Lower shell of a balance, carrying 7 kg plus a 40 N push, at worst on two corners. Zero: centre, 125 mm behind the front edge, bench; y rearward.
- Handwheels, 32 mm, z 35 to 47, at (±93.9, -105.1) and (±95.7, 112), turned from outside; each lifts the shell by a steel plate at z 47.2.
- Feet 30 mm wide, 18 high, rising 2 mm without turning.
- Weighing cell, within x ±65, y -88 to 61: M4 screws (±25, -72), (0, -23), z 35; M3 screws (±10, 42), z 25.5.
- Warm circuit board, sockets rearward, z 26.5: M3 screws x 0, ±67.5, y 70.5, 125.5.
- Upper shell, 230 x 259 mm: screws (±92, -76), (±92, 74), z 66; closes over the cell at z 79.5.
- Terminal hooks grip the front edge at x ±59, z 15.5, yet let it rise.
- Cable clips hang 7 mm underneath.
- Openings: rear sockets, 10, 13, 15.5 and 32 mm wide, at x -53, -35, -15 and 30; 14 mm for a weigh-below hook at (0, 20); 12 mm for the terminal's cable at (-82, 36), which leaves under the front edge at x 0; 6 mm for the cell's wires at x ±56, z 48.
Keep draughts and heat from the cell. 3,000 a year.

Every seat has to hold its place against the others, so I make the shell in one piece. At 3,000 a year a die pays; whether A380 fills so long a 2.5 mm wall is to be tested.

The floor's underside lies at z 20, which gives the 18 mm feet their 2 mm of rise. At front, rear and corners a skirt reaches z 10, lower than the cable clips. Its corner openings are 30.6 mm wide, so they guide the feet and stop them turning. The notches for the terminal's hooks are open below, so the shell can rise past them.

The wheels show through corner windows by about 3.5 mm, enough for a finger. Beside each wheel, two 7 mm pillars with M3 threads take the steel plate.

A closed wall round the cell rises to z 79.5 and parts it from the board. It is 2.2 mm thick at the top and, drafted on both faces, 4.2 mm at the root. It stops the board's warm air, but wall, floor and the board's pillars are one piece of aluminium and conduct its heat; how far that warms the cell is to be measured.

The part in CadQuery (millimetres):

```python
"""Bottom housing."""

import cadquery as cq
from math import atan2, cos, degrees, dist, radians, sin, tan

WALL, DRAFT, RIB_DRAFT = 2.5, 1.5, 0.6
CLEAR = 3.4
PITCH = {1.6: 0.35, 2: 0.4, 3: 0.5, 4: 0.7, 6: 1}
BASE_FRONT, BASE_BACK, BASE_HALF, WAIST = -125, 134, 115, 104
SIDE_FRONT, SIDE_BACK = -98, 100
CORNERS = [((84, BASE_FRONT), (BASE_HALF, SIDE_FRONT)), ((BASE_HALF, SIDE_BACK), (90, BASE_BACK))]
CORNER_BULGE, SKIRT_Z, UNDER_Z, SEAM_Z, SEAM_RISE, SEAM_CREST = 4, 10, 20, 42, (-40, 48.5), (25, 54)
FLOOR_Z = UNDER_Z + WALL
SHOULDER_Z = 82
CASE_SCREWS, CASE_SEAT = [(s * 92, y) for s in (1, -1) for y in (-76, 74)], 66
WHEEL_Z = 35
WHEEL_H = 12
WHEEL_SET_IN = 12.5
LAND_H = 0.2
THRUST_Z = WHEEL_Z + WHEEL_H + LAND_H
THRUST_REACH = 21.5
THRUST_TURN = 22.5
THRUST_THREAD = 7
FOOT_W = 30
BOARD_Z = 26.5
BOARD_SCREWS = [(x, y) for x in (-67.5, 0, 67.5) for y in (70.5, 125.5)]
PORTS = {"power": (-53, 10), "USB-B": (-35, 13), "USB-A": (-15, 15.5), "RS232": (30, 32)}  # x and width
CABLE_HOLE = (-82, 36)
HOOK_HOLE = (0, 20)
BAY_HALF, BAY_Y, BAY_TOP, BAY_WALL, BAY_BUSHES = 69, (-91.4, 64.4), SHOULDER_Z - WALL, 2.2, [(56, 48), (-56, 48)]  # the cell's closed bay
BED_Z = 35
CELL_SCREWS = [(-25, -72), (25, -72), (0, -23)]
HOLDER_Z = 25.5
HOLDER_SCREWS = [(-10, 42), (10, 42)]
PRESS = 3.8
HOOK_X = 56
HOOK_W = 6
SIDES = (1, -1)


def polar(r, angle, about=(0, 0)):
    return about[0] + r * cos(radians(angle)), about[1] + r * sin(radians(angle))


def group(solids):
    return cq.Workplane().newObject(solids)


def discs(d, places, start, end):
    """Upright cylinders from level start to end."""
    return cq.Workplane(origin=(0, 0, start)).pushPoints(places).circle(d / 2).extrude(end - start)


def cones(d, places, start, end, draft, true):
    """Round pillars that narrow by the draft from level start to end; they have their size at level true."""
    slope = tan(radians(draft))
    r = d / 2 + abs(true - start) * slope
    height = abs(end - start)
    way = cq.Vector(0, 0, 1 if end > start else -1)
    return group([cq.Solid.makeCone(r, r - height * slope, height, cq.Vector(x, y, start), way) for x, y in places])


def block(w, h, at, start, end, draft, true, r=0):
    """A rectangular prism that narrows by the draft from level start to end; it has its size at level true."""
    grow = abs(true - start) * tan(radians(draft))
    sketch = cq.Sketch().rect(w + 2 * grow, h + 2 * grow)
    if r:
        sketch = sketch.vertices().fillet(r + grow).reset()
    plane = cq.Plane((*at, start), (1, 0, 0), (0, 0, 1 if end > start else -1))
    return cq.Workplane(plane).placeSketch(sketch).extrude(abs(end - start), taper=draft)


def tapped(body, d, places, start, depth):
    """Blind threads; the drill goes two pitches further."""
    body = body.cut(discs(d, places, start, start + depth))
    return body.cut(discs(d - PITCH[d], places, start, start + depth * (1 + 2 * PITCH[d] / abs(depth))))


def screw_wells(body, places, under, seat, well=7.4, hole=CLEAR):
    """Hollow pillars in which a screw's head sits, put in from below."""
    body = body.union(cones(well + 2 * WALL, places, under + 1, seat, DRAFT, seat))
    body = body.cut(cones(well, places, under - 1, seat - WALL, DRAFT, seat - WALL))
    return body.cut(discs(hole, places, under, seat))


def corner(a, b, out):
    """The point that lies out from the middle of a corner's chord, and the angle of that way."""
    angle = degrees(atan2(b[1] - a[1], b[0] - a[0])) - 90
    return polar(out, angle, ((a[0] + b[0]) / 2, (a[1] + b[1]) / 2)), angle


LEGS = [cq.Location((s * x, y, 0), (0, 0, angle if s > 0 else 180 - angle)) for s in SIDES
        for (x, y), angle in (corner(a, b, CORNER_BULGE - WHEEL_SET_IN) for a, b in CORNERS)]
LEG_AT = [leg.toTuple()[0][:2] for leg in LEGS]
THRUSTS = [leg * cq.Location((0, 0, THRUST_Z), (0, 0, THRUST_TURN if x > 0 else -THRUST_TURN))
           for leg, (x, y) in zip(LEGS, LEG_AT)]
THRUST_HOLES = [polar(THRUST_REACH, 180 + s * THRUST_TURN) for s in SIDES]
THRUST_SCREWS = [(plate * cq.Location((*p, 0))).toTuple()[0][:2] for plate in THRUSTS for p in THRUST_HOLES]
SIDE_MID = (SIDE_FRONT + SIDE_BACK) / 2


def arc_radius(chord, bulge):
    return (chord**2 / 4 + bulge**2) / (2 * bulge)


def base(w, start, end, true):
    """The base's plan, inset by w, as a solid that narrows from level start to end; it has its size at level true."""
    low, high = sorted((start, end))
    way = 1 if end > start else -1
    g0, g1 = [way * (true - z) * tan(radians(DRAFT)) - w for z in (low, high)]

    def cone(x, y, r0, r1):
        return cq.Workplane(obj=cq.Solid.makeCone(r0, r1, high - low, cq.Vector(x, y, low)))

    # front and back walls
    body = (
        cq.Workplane("YZ")
        .polyline([(BASE_FRONT - g0, low), (BASE_BACK + g0, low), (BASE_BACK + g1, high), (BASE_FRONT - g1, high)])
        .close()
        .extrude(130, both=True)
    )
    # hollow sides
    r = arc_radius(SIDE_BACK - SIDE_FRONT, BASE_HALF - WAIST)
    waste = [cone(WAIST + r, SIDE_MID, r - g0, r - g1)]
    # bulging corners
    for a, b in CORNERS:
        r = arc_radius(dist(a, b), CORNER_BULGE)
        (x, y), angle = corner(a, b, CORNER_BULGE - r)
        (u, v), _ = corner(a, b, 16)
        waste.append(
            cq.Workplane("XY")
            .box(48, 100, high - low, centered=(True, True, False))
            .rotate((0, 0, 0), (0, 0, 1), angle)
            .translate((u, v, low))
            .cut(cone(x, y, r + g0, r + g1))
        )
    for tool in waste:
        body = body.cut(tool).cut(tool.mirror("YZ"))
    return body


def leg_blocks(width, start, end, draft, true):
    solid = block(22, width, (11, 0), start, end, draft, true).val()
    return group([solid.moved(leg) for leg in LEGS])


def bay_wall():
    """Keeps draughts and the board's warm air from the cell; a rib of the top housing closes on it"""
    w, h, at = 2 * BAY_HALF, BAY_Y[1] - BAY_Y[0], (0, (BAY_Y[0] + BAY_Y[1]) / 2)
    outer = block(w, h, at, FLOOR_Z, BAY_TOP, 1, BAY_TOP, 6)
    return outer.cut(block(w - 2 * BAY_WALL, h - 2 * BAY_WALL, at, BAY_TOP, FLOOR_Z, 1, BAY_TOP, 6 - BAY_WALL))


body = base(0, 70, SKIRT_Z, SEAM_Z + 6)
body = body.cut(base(WALL, 70, FLOOR_Z, SEAM_Z + 6).faces("<Z").edges().fillet(1))

# all that lies above the housings' arched seam
seam = (
    cq.Workplane("YZ")
    .moveTo(-170, 90)
    .lineTo(-170, SEAM_Z)
    .lineTo(SIDE_FRONT, SEAM_Z)
    .lineTo(*SEAM_RISE)
    .threePointArc(SEAM_CREST, (SIDE_BACK, SEAM_Z))
    .lineTo(170, SEAM_Z)
    .lineTo(170, 90)
    .close()
    .extrude(130, both=True)
)
body = body.cut(seam)
body = body.cut(base(WALL + 1, SKIRT_Z, UNDER_Z, SKIRT_Z))
skirt_arch = (
    cq.Workplane("YZ")
    .moveTo(SIDE_FRONT + 8, SKIRT_Z)
    .threePointArc((SIDE_MID, UNDER_Z - 0.5), (SIDE_BACK - 8, SKIRT_Z))
    .lineTo(SIDE_MID, 0)
    .close()
    .extrude(130, both=True)
)
body = body.cut(skirt_arch)
body = body.cut(leg_blocks(FOOT_W + 0.6, SKIRT_Z, UNDER_Z, RIB_DRAFT, UNDER_Z))
body = body.cut(leg_blocks(29, SEAM_Z + 1, WHEEL_Z - 0.5, DRAFT, WHEEL_Z))

# notches for the terminal's hooks and cable and for the sockets
for s in SIDES:  # open below, so that the base rises free of them
    at = (s * (HOOK_X + (HOOK_W - PRESS) / 2), BASE_FRONT)
    body = body.cut(block(HOOK_W + PRESS + 0.6, 12, at, SKIRT_Z, UNDER_Z, DRAFT, UNDER_Z))
body = body.cut(block(24, 12, (0, BASE_FRONT), SKIRT_Z, UNDER_Z, DRAFT, UNDER_Z))
for x, w in PORTS.values():
    body = body.cut(block(w, 16, (x, BASE_BACK), SEAM_Z + 1, BOARD_Z + 1, RIB_DRAFT, BOARD_Z))
body = body.union(bay_wall())
body = body.cut(cq.Workplane("XZ", origin=(0, BAY_Y[1] - 5, 0)).pushPoints(BAY_BUSHES).circle(3).extrude(-7))

# pillars and bosses
body = body.union(cones(15, LEG_AT, FLOOR_Z, WHEEL_Z, RIB_DRAFT, WHEEL_Z))
body = body.cut(cones(11, LEG_AT, WHEEL_Z, FLOOR_Z, RIB_DRAFT, FLOOR_Z))
body = body.cut(discs(6.4, LEG_AT, UNDER_Z, FLOOR_Z))
body = body.union(cones(7, THRUST_SCREWS, FLOOR_Z, THRUST_Z, DRAFT, THRUST_Z))
body = tapped(body, 3, THRUST_SCREWS, THRUST_Z, -THRUST_THREAD)
body = screw_wells(body, CASE_SCREWS, UNDER_Z, CASE_SEAT)
body = screw_wells(body, CELL_SCREWS, UNDER_Z, BED_Z, 8.6, 4.5)
body = body.union(cones(7, BOARD_SCREWS, FLOOR_Z, BOARD_Z, 3, BOARD_Z))
body = body.union(cones(8, HOLDER_SCREWS, FLOOR_Z, HOLDER_Z, 3, HOLDER_Z))
body = body.cut(discs(3, BOARD_SCREWS + HOLDER_SCREWS, UNDER_Z, BOARD_Z))
body = body.cut(discs(14, [HOOK_HOLE], UNDER_Z, FLOOR_Z))
body = body.cut(discs(12, [CABLE_HOLE], UNDER_Z, FLOOR_Z))

result = body
```
